Pivot for a drone's folding arm. Heights run along the hinge axis from the face on which the arm's eye bears.

- The eye is 12.5 mm high. Its bore is 5.45 mm for the first 1.7 mm, then opens to a pocket 10.2 mm wide at the mouth.
- Below that face the body has a socket, 5.3 mm wide and 1.4 mm deep, with a pilot for a 2.5 x 20 mm screw.
- A body peg, 4.4 mm across and 1.5 mm high with a 1.7 mm screw, stands 14.2 mm off the axis on a face at 15 mm.
- In the pocket a spring presses an acetal cam outward with 28 N. It has two opposite teeth, 30° wide and 1.4 mm high, with 50° flanks at 3.85 mm radius. They point at the peg in mid-swing.
- The arm swings 115° and must be held at both ends, with the cam 0.5 mm up its flanks.
- A landing tilts the arm with 0.75 N m.
- 100,000 a year, left and right.

A pin held at one end would lean under the arm's 0.75 N m, so pin, cap and strap are one moulding, held in the socket and at the peg. Over the 11 mm between the eye's bearings the moment gives 68 N. The pin is 5.2 mm with a 2.7 mm bore, 15.5 mm² of section, so mean shear is at most 4.4 MPa. Bending is the harder test: if the pin took the whole 0.75 N m, its section modulus of 12.8 mm³ would give 59 MPa. Nylon with 30% glass bears about 100 MPa even when moist, so it carries that, and the acetal cam slides well on it when greased.

A spigot 10 mm across enters the pocket's mouth as the eye's second bearing. Two lobes under it meet the cam. Each is 63° wide: the 115° swing, less the 30° tooth and the flank still to climb at both ends. So the teeth cross once per swing and press the arm home at either stop.

The strap, 7.2 x 2.5 mm, fits over the peg, which takes the side force off the small screw. Lobes and strap share one line of symmetry, so the same piece serves left and right.

The part in build123d (millimetres):

```python
"""Rear hinge cap."""

import math
from build123d import *

DRAFT = 1.0
FINE_DRAFT = 0.6  # the pin, its bore and the recess for the screw's head
GAP = 0.2  # between pieces that move
FIT = 0.1  # between pieces that don't
CLEAR_D = 2.0
REAR_PIVOT = (28.4, 54)
REAR_MOTOR = (112.5, 94)
ARM_H = 12.5
EYE_D = 13.2
EYE_BORE = 10
PIN_D = 5.2
PIN_BORE = 2.7
PIN_DEPTH = 1.4
CAP_D = 12.2
CAP_T = 1.6
CAP_SPIGOT = 1.2
HINGE_HEAD_D = 5.2
HINGE_HEAD_Z = 13.6
STRAP_L = 14.2
STRAP_W = 7.2
STRAP_Z = (15, 17.5)
PEG_D = 4.4
PEG_H = 1.5
DETENT_H, DETENT_R, DETENT_RAMP, TOOTH_ARC = 1.4, 3.85, 50, 30  # the ramp's slope holds at that mean radius
CAM_LIFT = 0.5  # at either stop the cam stands this far up its ramp, so that it presses the arm against the stop


def tan(degrees):
    return math.tan(math.radians(degrees))


def bearing(a, b):
    return math.degrees(math.atan2(b[1] - a[1], b[0] - a[0]))


def polar(r, degrees, about=(0, 0)):
    return about[0] + r * math.cos(math.radians(degrees)), about[1] + r * math.sin(math.radians(degrees))


REAR_ANGLE = bearing(REAR_PIVOT, REAR_MOTOR)
REAR_FOLDED = -90
REAR_SWING = REAR_FOLDED - REAR_ANGLE
CAP_Z = ARM_H + GAP
RAMP_TURN = math.degrees(1 / DETENT_R / tan(DETENT_RAMP))  # degrees to a millimetre of rise
CUT, COMMON = Mode.SUBTRACT, Mode.INTERSECT


def outline(corners, inset=0.0):
    """A polygon of (x, y) or (x, y, radius), anticlockwise, with its sides moved in by inset."""
    points = [Vector(c[0], c[1]) for c in corners]
    runs = []
    for k, corner in enumerate(corners):
        a, b = (points[k] - points[k - 1]).normalized(), (points[(k + 1) % len(points)] - points[k]).normalized()
        turn = math.atan2(a.cross(b).Z, a.dot(b))
        inward = Vector(-(a + b).Y, (a + b).X).normalized()
        p = points[k] + inward * (inset / math.cos(turn / 2))
        if len(corner) == 2:
            runs.append([p])
            continue
        r = max(corner[2] - inset * math.copysign(1, turn), 0.1)
        reach, sag = r * math.tan(abs(turn) / 2), r * (1 / math.cos(turn / 2) - 1)
        runs.append([p - a * reach, p + inward * math.copysign(sag, turn), p + b * reach])
    edges = []
    for before, run in zip(runs[-1:] + runs, runs):
        edges.append(Edge.make_line(before[-1], run[0]))
        if len(run) == 3:
            edges.append(Edge.make_three_point_arc(*run))
    return Face(Wire(edges))


def stack(corners, levels, on=Plane.XY, mode=Mode.ADD):
    """A ruled loft of one outline through (height, inset) levels."""
    return loft([on.offset(z) * outline(corners, inset) for z, inset in levels], ruled=True, mode=mode)


def prism(corners, z0, z1, lean=DRAFT, inset=0.0, on=Plane.XY, mode=Mode.ADD):
    """An outline at z0, drawn to z1 with its sides leaning in."""
    if not lean:
        return extrude(on.offset(z0) * outline(corners, inset), amount=z1 - z0, dir=on.z_dir, mode=mode)
    return stack(corners, [(z0, inset), (z1, inset + abs(z1 - z0) * tan(lean))], on, mode)


def posts(points, d, z0, z1, lean=DRAFT, on=Plane.XY, mode=Mode.ADD):
    """Round posts or holes, d across at z0 and leaning in toward z1."""
    r, h = d / 2, abs(z1 - z0)
    planes = [Plane(on.from_local_coords((*p, z0)), on.x_dir, on.z_dir * (z1 - z0)) for p in points]
    solids = [Solid.make_cone(r, r - h * tan(lean), h, p) if lean else Solid.make_cylinder(r, h, p) for p in planes]
    return add(solids, mode=mode)


def holes(points, d, z0, z1, on=Plane.XY):
    return posts(points, d, z0, z1, 0, on, CUT)


def turned(profile, mode=Mode.ADD):
    return revolve(Plane.XZ * Face(Wire.make_polygon(profile)), Axis.Z, mode=mode)


ORIGIN = [(0, 0)]


def ramps(arc, z, way, d):
    """Two opposite teeth on z, arc degrees wide at the top, with helical flanks and blunt crests."""
    levels = [(0, arc / 2 + DETENT_H * RAMP_TURN), (DETENT_H - GAP, arc / 2 + GAP * RAMP_TURN), (DETENT_H, arc / 2 - 2)]
    wedge = [(PIN_BORE / 2 + GAP, -1), (EYE_D / 2, -1), (EYE_D / 2, 0), (EYE_D / 2, 1), (PIN_BORE / 2 + GAP, 1)]
    with BuildPart() as teeth:
        for turn in (0, 180):
            loft([Plane.XY.offset(z + way * h) * outline([polar(r, turn + side * half) for r, side in wedge]) for h, half in levels], ruled=True)
        posts(ORIGIN, d, z, z + way * DETENT_H, 0, mode=COMMON)
    add(teeth.part)


STRAP = [(1.5, -STRAP_W / 2, 0.5), *((STRAP_L + STRAP_W / 2, s * STRAP_W / 2, STRAP_W / 2 - GAP) for s in (-1, 1)), (1.5, STRAP_W / 2, 0.5)]


def pin_bore():
    with BuildPart() as bore:
        posts(ORIGIN, PIN_BORE, -PIN_DEPTH, HINGE_HEAD_Z, -FINE_DRAFT)
    return bore.part


swing = REAR_SWING

r, top, face = EYE_BORE / 2 + 0.02, CAP_Z + CAP_T, CAP_Z - CAP_SPIGOT
with BuildPart() as riser:
    prism(STRAP, STRAP_Z[0], top, -DRAFT)
    posts(ORIGIN, CAP_D, CAP_Z, STRAP_Z[0], 0, mode=COMMON)
with BuildPart() as cap:
    turned([(0, face), (r - GAP, face), (r, face + GAP), (r, CAP_Z), (CAP_D / 2, CAP_Z), (CAP_D / 2, top), (0, top)])
    posts(ORIGIN, PIN_D, 0.3 - PIN_DEPTH, face, -FINE_DRAFT)
    posts(ORIGIN, PIN_D, 0.3 - PIN_DEPTH, -PIN_DEPTH, 45)
    ramps(abs(swing) - TOOTH_ARC - 2 * (DETENT_H - CAM_LIFT) * RAMP_TURN, face, -1, 2 * (r - GAP) - FIT)
    add(riser.part)
    prism(STRAP, *STRAP_Z)
    add(pin_bore(), mode=CUT)
    posts(ORIGIN, HINGE_HEAD_D, HINGE_HEAD_Z, STRAP_Z[1], -FINE_DRAFT, mode=CUT)
    posts([(STRAP_L, 0)], PEG_D + FIT, STRAP_Z[0] + PEG_H + FIT, STRAP_Z[0], -DRAFT, mode=CUT)
    holes([(STRAP_L, 0)], CLEAR_D, *STRAP_Z)

result = cap.part
```
